- Closes the rear of a robot joint's motor, carries the shaft's rear bearing and holds brake, encoder reader and drive board. 3,000 a year.
- Datum: the motor case's rear face, z outward, mm; angles from the housing's port.
- Case: 60 outside, 52 bore; four M2 threads on a 56 circle from 45°.
- Windings fill the bore outside 33 diameter up to z -3.
- Bearing 17 × 26 × 5, from z -5.5 to -0.5. Its outer ring must slide under a wave washer that needs 1 mm. Shaft speed 3,000 rpm; the rotor must run true.
- Brake: 40 across, seated at z 1.5, three M2.5 on a 34 circle from 30°, 0.3 N m. A 22 mm sleeve on the shaft turns inside it, and this piece must lift off over that sleeve for repair.
- At z 3.5, on a 47 circle: M3 posts at 60°, 180°, 300°, 90° and 270°; 3 mm dowels at 103° and 283°.
- Motor leads leave at 120°, radius 23, through a rubber sleeve grommet for a 4.5 hole, 6 long.

Running true matters most, so bearing seat and pilot are turned in one chucking from 6061 bar. The pilot is 51.995 in the 52 bore, gauged and paired by size. It is 2.5 long, and four M2 screws hold the plate.

The bearing lies deeper than the plate's inner face. A boss 30 across therefore carries it 3 mm further in, inside the 33 mm of the windings. The seat is 26.01, so the outer ring can slide, with 1 mm behind it for the washer. A lip 1 mm thick backs the washer up; its 22.6 hole lets the plate lift off over the 22 mm sleeve.

On the outer side a recess 40.1 across and 2 deep centres the brake. That leaves 4 mm of thread for its M2.5 screws, enough for 0.3 N m.

The M3 posts screw straight into the plate. The two dowel holes are reamed, so the encoder reader returns to the same place after a repair. A 4.5 hole lets the motor leads out.

The model, in CadQuery:

```python
"""Small brake plate. Here z 0 is the pilot's inner face, 2.5 mm inside the motor case's rear face: the brief's z is this z less 2.5."""

import math
import cadquery as cq

CLEAR = {2: 2.4, 2.5: 2.9, 3: 3.4, 4: 4.5, 5: 5.5, 6: 6.6}
DRILL_POINT = 140
CLOSE = 0.01
PRESS = 0.02
SNUG = 0.005  # on the diameter: the pilots that centre the rotor shaft, fine turned, gauged and paired by size
EDGE, LEAD = 0.3, 0.5  # broken edge, lead-in
DOWEL = 3
DOWEL_DEPTH = 4
CUP_SINK = 1
WASHER_GAP = 1
BRAKE_SINK = 2
PLATE_PILOT = 2.5
PLATE_SCREW = 2
POST_START, MOTOR_LEAD_AT, BRAKE_SCREW_START, PLATE_SCREW_START = 60, 120, 30, 45  # degrees from the port
READER_START = 90
READER_DOWEL_START = 103
LEAD_HOLE = 4.5


class SMALL:
    """One size of joint. Stations (at_...) run along its axis from the coupling face toward the cap."""

    flange = 5
    roller_width = 11
    cup_length = 23.5
    cartridge, stator, stack, end_turns = 60, 52, 8, 3.5
    ball_od, ball_width, seal_width = 26, 5, 3
    plate, brake_od, brake_bore, brake_circle = 6, 40, 23, 34
    post_circle, lead_circle = 47, 46

    sleeve = brake_bore - 1
    at_case = flange + roller_width
    at_cup = at_case - CUP_SINK
    at_motor = at_cup + cup_length
    at_seal = at_motor + 1
    at_front_bearing = at_seal + seal_width + 1
    at_stack = at_front_bearing + ball_width + 1.5
    at_rear_bearing = at_stack + stack + 1
    at_plate = at_stack + stack + end_turns + 0.5


def polar(radius, angle):
    return radius * math.cos(math.radians(angle)), radius * math.sin(math.radians(angle))


def circle(d, count, start=0):
    return [polar(d / 2, start + k * 360 / count) for k in range(count)]


def slope(angle):
    return math.tan(math.radians(angle))


def chamfered(corners):
    """An outline of (r, z) corners; a third number chamfers that corner."""
    points = []
    for before, (r, z, *size), after in zip([corners[-1], *corners], corners, [*corners[1:], corners[0]]):
        for other in (before, after) if size else ():
            part = size[0] / math.dist((r, z), other[:2])
            points.append((r + (other[0] - r) * part, z + (other[1] - z) * part))
        if not size:
            points.append((r, z))
    return points


def turned(corners):
    return cq.Workplane("XZ").polyline(chamfered(corners)).close().revolve(360, (0, 0, 0), (0, 1, 0))


def point_length(d):
    return d / 2 / slope(DRILL_POINT / 2)


def ream_drill(d, depth):
    return round(d - 0.2, 1), depth + 1


def blind_hole(d, depth, drill, drilled):
    return turned([(0, 0), (d / 2, 0), (d / 2, -depth), (drill / 2, -depth), (drill / 2, -drilled),
                   (0, -drilled - point_length(drill))])


def reamed_hole(d, depth):
    return blind_hole(d, depth, *ream_drill(d, depth))


def post_points(j):
    return circle(j.post_circle, 3, POST_START)


def reader_points(j, start=READER_START):
    return circle(j.post_circle, 2, start)


def plate_points(j):
    return circle((j.cartridge + j.stator) / 2, 4, PLATE_SCREW_START)


def brake_points(j):
    return circle(j.brake_circle, 3, BRAKE_SCREW_START)


def brake_plate_outline(j):
    """Its pilot and the seat in which the rear bearing slides under the wave washer's preload are turned in one chucking."""
    bearing = j.at_rear_bearing - j.at_plate
    floor, pilot, outer, boss = bearing + j.ball_width + WASHER_GAP, (j.stator - SNUG) / 2, j.cartridge / 2, j.ball_od / 2 + 2
    hole, seat, recess = j.sleeve / 2 + 0.3, (j.ball_od + CLOSE) / 2, j.brake_od / 2 + 0.05
    return [(hole, floor), (seat, floor), (seat, bearing, LEAD), (boss, bearing), (boss, 0), (pilot, 0, EDGE), (pilot, PLATE_PILOT),
            (outer, PLATE_PILOT, EDGE), (outer, j.plate, EDGE), (recess, j.plate, EDGE), (recess, j.plate - BRAKE_SINK),
            (hole, j.plate - BRAKE_SINK)]


j = SMALL
dowel_hole = reamed_hole(DOWEL - PRESS, DOWEL_DEPTH).val()

result = (
    turned(brake_plate_outline(j))
    .copyWorkplane(cq.Workplane("XY", origin=(0, 0, j.plate)))
    .pushPoints(plate_points(j)).hole(CLEAR[PLATE_SCREW])
    .pushPoints(post_points(j) + reader_points(j)).hole(3)
    .pushPoints(brake_points(j)).hole(2.5)
    .pushPoints([polar(j.lead_circle / 2, MOTOR_LEAD_AT)]).hole(LEAD_HOLE)
    .pushPoints(reader_points(j, READER_DOWEL_START)).cutEach(lambda at: dowel_hole.moved(at), True)
)
```
